The gripper of a robot arm turns on a hollow shaft in two bearings. The rear one sits in a gear plate; this part holds the front one, out ahead of it.

Distances forward from the plate's front face:
- Plate: 42 bore with 2 mm of depth free for centring; four M4 threads on a 52 circle, at 45 degrees.
- Front bearing: outer ring 42 × 7, from 99 to 106.
- Shaft: 30 in diameter, turning inside.
- A 22 mm motor, 89 long, lies alongside, its axis 31 below the shaft's, starting at the plate.
- A plastic shroud with a 48.4 bore rests on the outside over the last 2.5 mm.
- Load: 200 N sideways at the front bearing, from any side as the wrist moves.
- 20 a year.

The motor decides the diameter. Its side comes within 20 mm of the shaft's axis, so the tube is 38 outside and passes it with 1 mm to spare. A 34 bore leaves 2 mm round the turning shaft.

With that 2 mm wall, 200 N at the front bearing bends the root with 200 × 98.5 / 1,934 = 10 MPa, so nothing thicker is needed.

At the front the tube widens through a cone to 48, which gives the bearing's seat a 3 mm wall and carries the shroud. At the rear a 61 × 4 flange takes the four screws, and a 2 mm spigot centres it in the plate. A round bite out of the flange lets the motor reach the plate.

For 1 mm behind the front bearing's seat the bore is opened to 40, so that the shoulder touches the outer ring alone. A 34 bore right up to the seat would cover the bearing's seal and come within about 0.1 mm of the inner ring, which turns and is about 33.8 across.

It is turned from 7075 bar. Bearing seat and spigot lie at opposite ends but are cut in one chucking, because they set the two bearings in line.

CAD program (FreeCAD, mm):

```python
"""Roll tube. z runs forward along the shaft's axis, and the plate's front face lies at z = 199; the motor lies toward -y."""

import math
import FreeCAD as App
import Part
from FreeCAD import Vector


def polar(r, angle):
    return r * math.cos(math.radians(angle)), r * math.sin(math.radians(angle))


def circle_of(d, count, start=0):
    return [polar(d / 2, start + 360 * k / count) for k in range(count)]


THREADS = {2.5: (0.45, 2.05, 2.9), 3: (0.5, 2.5, 3.4), 4: (0.7, 3.3, 4.5), 5: (0.8, 4.2, 5.5), 6: (1, 5, 6.6), 8: (1.25, 6.8, 9), 14: (1.5, 12.5, 14.5)}
LEAD_IN = 0.4  # chamfer on bores and spigots
SLIP, GRIP = 0.04, 0.01  # a spigot is this much under its bore; a bearing's seat or journal (N7, k5) is this much tight
HOUSING_FRONT = 191
GEAR_PLATE_T = 8
ROLL_FRONT = 305
ROLL_TEETH = (46, 16)
ROLL_SCREWS = circle_of(52, 4, 45)
ROLL_PINION = sum(ROLL_TEETH) / 2


def spots(points, z):
    return [Vector(x, y, z) for x, y in points]


def half_section(*points):
    """What a turned piece is revolved from: points (diameter, z) or (diameter, z, chamfer)."""
    path, plain = [], [Vector(p[0] / 2, 0, p[1]) for p in points]
    for k, p in enumerate(points):
        sides = (plain[k - 1], plain[(k + 1) % len(points)])
        path += [plain[k] + (q - plain[k]).normalize() * p[2] for q in sides] if len(p) > 2 else [plain[k]]
    return Part.Face(Part.makePolygon(path + [path[0]]))


def bored(shape, places, d, depth):
    for place in places:
        shape = shape.cut(Part.makeCylinder(d / 2, depth, place, Vector(0, 0, -1)))
    return shape.removeSplitter()


def clearance(shape, places, size, depth):
    return bored(shape, places, THREADS[size][2], depth)


back = HOUSING_FRONT + GEAR_PLATE_T
section = half_section((38, back - 2), (42 - SLIP, back - 2, 0.3), (42 - SLIP, back), (61, back), (61, back + 4), (38, back + 4), (38, ROLL_FRONT - 14), (48, ROLL_FRONT - 9), (48, ROLL_FRONT, LEAD_IN), (42 - GRIP, ROLL_FRONT, LEAD_IN),
                       (42 - GRIP, ROLL_FRONT - 7), (40, ROLL_FRONT - 7), (40, ROLL_FRONT - 8), (34, ROLL_FRONT - 8), (34, back + 1), (38, back + 1))  # the shoulder, 40 inside, touches the bearing's outer ring alone
tube = section.revolve(Vector(0, 0, 0), Vector(0, 0, 1), 360)
tube = bored(tube, spots([(0, -ROLL_PINION)], back + 4), 22.6, 6)  # the roll motor lies here
tube = clearance(tube, spots(ROLL_SCREWS, back + 4), 4, 4)

result = tube
Part.show(result)
```
